Four piezo rings drive an ultrasonic converter at 24 kHz. They are clamped between a front mass of 7075 aluminium, which passes the motion on, and this part behind them.

- Rings: 45 mm outside, 15 mm inside. With their copper electrodes the pile is 21.2 mm thick. The last electrode, at earth, lies against this part. Only through this part and the bolt does the earth reach the front mass and the probe.
- An M12 bolt, head 18 mm in diameter with a fillet under it, passes through and is drawn to 42 kN. The ceramic must be pressed evenly, or it cracks.
- Inside the rings a PTFE sleeve, 14.6 mm in diameter, insulates the bolt and must stay there.
- The point of least motion should fall at the holding flange, which begins 3 mm in front of the ceramic.
- As much of the motion as possible should go forward.
- The housing's bore is 68 mm.
- Closed, dry and warm. 1,500 a year.

The heavier the back, the less it moves and the more goes forward. Steel is nearly three times as dense as the aluminium in front, so I turn this part from C45 and blacken it against rust.

It is 45 mm across, like the rings, so their whole face is backed. That face is ground flat: 42 kN over 1,414 mm² is 30 N/mm², and a high spot would multiply it. I grind it after blackening, and turn the seat under the bolt's head bare as well, so that the earth passes from the electrode into bare metal and from bare metal to the bolt.

From the free end to the holding flange should be a quarter wave, 90°. I estimate 55° for the ceramic and 36° for 14 mm of steel, counting the step between the materials. The 3 mm of aluminium up to the flange add about 8°, 99° in all. So with a plain disc of 14 mm the point of least motion would fall at the front of the ceramic, 3 mm short of the flange. The steel may count only 27°, which is the weight of a disc about 10 mm thick. But the bolt's pressure spreads at about 45°: from 17 mm under the head it reaches 45 mm through 14 mm of steel, and only 37 mm through 10 mm, which would press the rings' edge too little. So the part keeps its 14 mm and has a 10 mm chamfer round its back. That takes off as much steel as 4 mm of thickness, all outside the spreading pressure, and leaves a flat 25 mm across for the bolt's head. The point of least motion so moves 3 mm forward, and the quarter wave in front of it must move along. I ask the front mass's designer for about 3 mm more length in front of the flange, from 62 to 65 mm in all, to keep the converter at 24 kHz. The chamfer is to be checked on an analyser, and with pressure film whether the lighter steel still presses the rings evenly.

The 12.5 mm hole clears the bolt and is too small for the sleeve to creep into. A 90° countersink, 14 mm wide, clears the fillet under the bolt's head. The head's edge is rounded off, and its flat may be only 17.2 mm across. It then bears on 17.2 to 14 mm, 78 mm², at about 540 N/mm², which C45 stands where solid metal surrounds it. The chamfer leaves 3.9 mm of flat outside the 1.6 mm wide ring that bears.

The part in build123d (millimetres):

```python
"""Back mass."""

from build123d import *

PIEZO_D = 45
BACK_T = 14
BOLT_HOLE = 12.5
BOLT_SINK = 14  # clears the fillet under the bolt's head


def barrel(d, z0, z1, mode=Mode.ADD, at=((0, 0),)):
    with Locations(*[(x, y, (z0 + z1) / 2) for x, y in at]):
        Cylinder(d / 2, z1 - z0, mode=mode)


def rim(part, z):
    """The largest circle at that height."""
    return part.edges().filter_by(GeomType.CIRCLE).filter_by_position(Axis.Z, z - 0.01, z + 0.01).sort_by(SortBy.RADIUS)[-1]


with BuildPart() as p:
    barrel(PIEZO_D, 0, BACK_T)
    chamfer(rim(p, BACK_T), 10)  # takes off weight outside the bolt's spreading pressure
    with Locations((0, 0, BACK_T)):
        CounterSinkHole(BOLT_HOLE / 2, BOLT_SINK / 2, BACK_T, 90)

result = p.part
```
